On the roof of a lit model house stands a broad Victorian chimney with a row of pots, glued down and likely to be used as a handle, so it should hold an upward pull of 20 N. Its datum is the middle of its foot, on a flat deck with an 8.4 mm air hole at that point; 8 mm behind the datum a roof slope starts to rise backward at 46°, with tiles 0.7 mm proud, and the chimney leans on it. The moulder makes 20,000 a year without a kiln, wants a ceramic look, and allows 60 mm of height above the deck.

A wide foot gives the glue its area: the 37 × 16 mm stack flares by 6.5 mm all round where it meets the deck. The back of the foot and stack is cut to the roof slope, with 0.15 mm over the tiles, so the chimney sits on the deck and doesn't rock on the tiles.

It is moulded in melamine. A solid stack would be 16 mm thick, so a core from below leaves a flue with 3 mm walls and a 1° taper, which opens over the air hole. A 3 mm slab closes it under four solid pots, each 8.6 mm wide and 7 mm high.

The cap overhangs the stack by 2 mm and the foot flares out below, so the outside can't be drawn upward. Slides form the sides, and the half-round grooves that divide the long faces into panels lie square to them. The whole stands 36.5 mm high.

The model, in FreeCAD:

```python
"""Chimney. A flared foot, a panelled stack, a cap and four notched pots."""

import math

import FreeCAD as App
import Part
from FreeCAD import Vector

GLUE = 0.15
HIP_X, HIP_W, HIP_L, HIP_H = -15.5, 47, 91, 24.5
RIDGE = HIP_L - HIP_W
TILE_OUT = 0.7
CHIMNEY_X, STACK_L, STACK_W, FLARE = 16, 37, 16, 6.5
FLARE_H, STACK_H, CAP_H, CAP_OUT, SLAB_H = 4.5, 18, 8.5, 2, 3
POT, POT_H, POT_PITCH, FLUE_WALL = 8.6, 7, 9, 3
Z = Vector(0, 0, 1)


def block(length, width, height, x=0, z=0):
    """A box centred on (x, 0) that stands on z."""
    return Part.makeBox(length, width, height, Vector(x - length / 2, -width / 2, z))


def rectangle(length, width, z):
    """A rectangular wire centred on the z axis."""
    x, y = length / 2, width / 2
    return Part.makePolygon(
        [Vector(-x, -y, z), Vector(x, -y, z), Vector(x, y, z), Vector(-x, y, z), Vector(-x, -y, z)]
    )


def prism(points, direction):
    """The polygon through points, extruded along direction."""
    outline = Part.makePolygon([Vector(*p) for p in points + points[:1]])
    return Part.Face(outline).extrude(Vector(*direction))


def tapered(length, width, radius, height, taper):
    """A block with rounded corners on z = 0, its sides leaning in by taper degrees."""
    lean = height * math.tan(math.radians(taper))
    a, b = length / 2, width / 2
    x, y = a - radius, b - radius
    along = prism(
        [(-a, -y, 0), (a, -y, 0), (a - lean, -y, height), (lean - a, -y, height)],
        (0, 2 * y, 0),
    )
    across = prism(
        [(-x, -b, 0), (-x, b, 0), (-x, b - lean, height), (-x, lean - b, height)],
        (2 * x, 0, 0),
    )
    corners = []
    for angle, cx, cy in ((0, x, y), (90, -x, y), (180, -x, -y), (270, x, -y)):
        corner = Part.makeCone(radius, radius - lean, height, Vector(0, 0, 0), Z, 90)
        corner.rotate(Vector(0, 0, 0), Z, angle)
        corner.translate(Vector(cx, cy, 0))
        corners.append(corner)
    return along.multiFuse([across] + corners).removeSplitter()


def hip(inset=0):
    """The hipped roof on z = 0, its slopes moved in by inset."""
    ends = prism(
        [
            (-HIP_W, -HIP_L / 2, 0),
            (-HIP_W, HIP_L / 2, 0),
            (-HIP_W, RIDGE / 2, HIP_H),
            (-HIP_W, -RIDGE / 2, HIP_H),
        ],
        (2 * HIP_W, 0, 0),
    )
    roof = prism(
        [(-HIP_W / 2, -HIP_L / 2, 0), (HIP_W / 2, -HIP_L / 2, 0), (0, -HIP_L / 2, HIP_H)],
        (0, HIP_L, 0),
    ).common(ends)
    roof.translate(Vector(HIP_X, 0, -inset * math.hypot(HIP_H, HIP_W / 2) / (HIP_W / 2)))
    return roof


def chimney_room():
    # The flue, and the room of the hip that the chimney leans on
    flue = tapered(STACK_L - 2 * FLUE_WALL, STACK_W - 2 * FLUE_WALL, 2, STACK_H + CAP_H, 1)
    roof = hip(-TILE_OUT - GLUE)
    roof.translate(Vector(-CHIMNEY_X, 0, 0))
    return flue.multiFuse([roof, block(HIP_W, HIP_L, 2, x=HIP_X - CHIMNEY_X)])


top = STACK_H + CAP_H

cap = block(STACK_L + 2 * CAP_OUT, STACK_W + 2 * CAP_OUT, CAP_H, z=STACK_H)
cap = cap.makeFillet(2.5, cap.Edges)
stack = block(STACK_L, STACK_W, STACK_H + 1)
foot = Part.makeLoft(
    [
        rectangle(STACK_L + 2 * FLARE, STACK_W + 2 * FLARE, 0),
        rectangle(STACK_L + 2 * FLARE, STACK_W + 2 * FLARE, 0.8),
        rectangle(STACK_L, STACK_W, FLARE_H),
    ],
    True,
    True,
)
# grooves between the panels
grooves = [
    Part.makeCylinder(
        0.8,
        STACK_H - FLARE_H - 0.5,
        Vector(i * (POT_PITCH + 0.8), side * STACK_W / 2, FLARE_H + 0.5),
    )
    for i in (-1, 0, 1)
    for side in (-1, 1)
]
slab = tapered(STACK_L + CAP_OUT - 3, STACK_W - 1.5, 1.5, SLAB_H, 5)
slab.translate(Vector(0, 0, top))

notch = prism(
    [(-0.6, -POT, POT_H - 3), (0.6, -POT, POT_H - 3), (1.3, -POT, POT_H), (-1.3, -POT, POT_H)],
    (0, 2 * POT, 0),
)
pot = Part.makeCone(POT / 2, POT / 2 - 0.5, POT_H)
rim = [edge for edge in pot.Edges if edge.BoundBox.ZMin > POT_H / 2]
pot = pot.makeFillet(1.8, rim).cut(notch)
pots = [
    pot.translated(Vector((i - 1.5) * POT_PITCH, 0, top + SLAB_H))
    for i in range(4)
]

result = cap.multiFuse([stack, foot]).cut(grooves)
result = result.multiFuse([slab] + pots).cut(chimney_room()).removeSplitter()
Part.show(result)
```
